- Job: returns the toothed belt at the free end of a linear slide.
- Belt: HTD 5M, 40 mm wide. Its pitch line must run 23.9 mm from the axis.
- Positions from the pulley's middle, both sides alike:
  - ball bearings, 35 mm outside, from 11.5 to 22.5 mm; their outer rings turn with the pulley and must not creep or move inward;
  - flange rings, bore 40 mm, from 21 to 22.5 mm, to be held for good;
  - standing brackets from 28 mm outward.
- Load: 3.3 kN belt pull at most, at up to 480 rpm.
- Runs at up to 45 °C.
- The shop can't cut teeth on round work.
- Quantity: 600 a year.

A pitch radius of 23.9 mm on a 5 mm belt means 30 teeth. The shop can't cut them, so the pulley is sawn and turned from bought toothed bar in 6061-T6. The toothed face is 42 mm wide, 1 mm more than the belt at each side.

The load goes round relative to the outer rings, so they are pressed in: the bore is 34.96 for a 35 mm bearing. Aluminium grows more than steel and gives back about 0.010 mm at 45 °C. A bore at the loose end of its tolerance could then let a ring creep, so the bore is gauged and the fit needs a warm test.

Grooves for two inner circlips, 37 across and 1.6 wide, stop the bearings at ±11.5 mm. Between such a groove and the root of a tooth gap 2.6 mm of metal remains.

Each end has a spigot of 39.96 for the flange and a thin lip, 0.5 mm thick once it is rolled over the ring.

The part in CadQuery (millimetres):

```python
"""Idler pulley."""

import math
import cadquery as cq

IDLER_BEARING = (15, 35, 11, 21.4, 5.95)
IDLER_CLIP = (37, 1.6, 1.5, 5.4, 3.4, 2.5, 6.8)  # DIN 472 35 x 1.5
BORE_CHAMFER = 0.5
IDLER_BORE = IDLER_BEARING[1] - 0.04
IDLER_BEARING_X = 11.5  # the bearings' inner faces, which stop on the circlips
BELT_PITCH = 5
BELT_LAND = 0.57
IDLER_TEETH = 30
TOOTH_GAP_W, TOOTH_GAP_DEEP, TOOTH_TIP_R = 3.2, 2.2, 0.45
PULLEY_FACE = 42
FLANGE_T = 1.5
LIP_T, LIP_OVER, LIP_IN = 0.5, 0.8, 1  # the lip that is rolled over a flange
PULLEY_L = PULLEY_FACE + 2 * (FLANGE_T + LIP_T)
IDLER_SPIGOT = 40
SPIGOT_PLAY = 0.04
SIDES = (-1, 1)


def pulley_section(teeth):
    """Toothed bar stock, with a gap on the x axis."""
    outside = teeth * BELT_PITCH / math.tau - BELT_LAND
    gaps = (
        cq.Workplane("XY", origin=(0, 0, -PULLEY_FACE / 2))
        .polarArray(outside + TOOTH_GAP_DEEP, 0, 360, teeth)
        .slot2D(4 * TOOTH_GAP_DEEP, TOOTH_GAP_W)
        .extrude(PULLEY_FACE)
    )
    return (
        cq.Workplane("XY")
        .cylinder(PULLEY_FACE, outside)
        .cut(gaps)
        .edges("|Z")
        .filter(lambda e: math.hypot(e.Center().x, e.Center().y) > outside - 0.01)
        .fillet(TOOTH_TIP_R)
    )


def lip_height(spigot):
    """How high the lip is turned, so that rolling it over gives its shape as set."""
    r = (spigot - SPIGOT_PLAY) / 2
    return LIP_T * ((r + LIP_OVER) ** 2 - (r - LIP_IN) ** 2) / (r**2 - (r - LIP_IN) ** 2)


def pulley(teeth, spigot, bore, staked):
    r, seat = (spigot - SPIGOT_PLAY) / 2, PULLEY_FACE / 2 + FLANGE_T
    lip = (
        cq.Workplane("XY", origin=(0, 0, seat))
        .circle(r + LIP_OVER if staked else r)
        .circle(r - LIP_IN)
        .extrude(LIP_T if staked else lip_height(spigot))
    )
    return (
        pulley_section(teeth)
        .union(cq.Workplane("XY").cylinder(2 * seat, r))
        .union(cq.Workplane("XY").cylinder(PULLEY_L, r - LIP_IN))
        .union(lip)
        .union(lip.mirror("XY"))
        .cut(cq.Workplane("XY").cylinder(PULLEY_L, bore / 2))
        .edges(cq.selectors.RadiusNthSelector(0))
        .edges("%CIRCLE")
        .chamfer(BORE_CHAMFER)
    ) if False else _bored(teeth, r, seat, lip, bore)


def _bored(teeth, r, seat, lip, bore):
    body = (
        pulley_section(teeth)
        .union(cq.Workplane("XY").cylinder(2 * seat, r))
        .union(cq.Workplane("XY").cylinder(PULLEY_L, r - LIP_IN))
        .union(lip)
        .union(lip.mirror("XY"))
        .cut(cq.Workplane("XY").cylinder(PULLEY_L, bore / 2))
    )
    return body.edges("%CIRCLE").filter(lambda e: abs(e.radius() - bore / 2) < 0.001).chamfer(BORE_CHAMFER)


staked = True

grooves = (
    cq.Workplane("XY")
    .pushPoints([(0, 0, s * (IDLER_BEARING_X - IDLER_CLIP[1] / 2)) for s in SIDES])
    .cylinder(IDLER_CLIP[1], IDLER_CLIP[0] / 2)
)

result = pulley(IDLER_TEETH, IDLER_SPIGOT, IDLER_BORE, staked).cut(grooves)
```
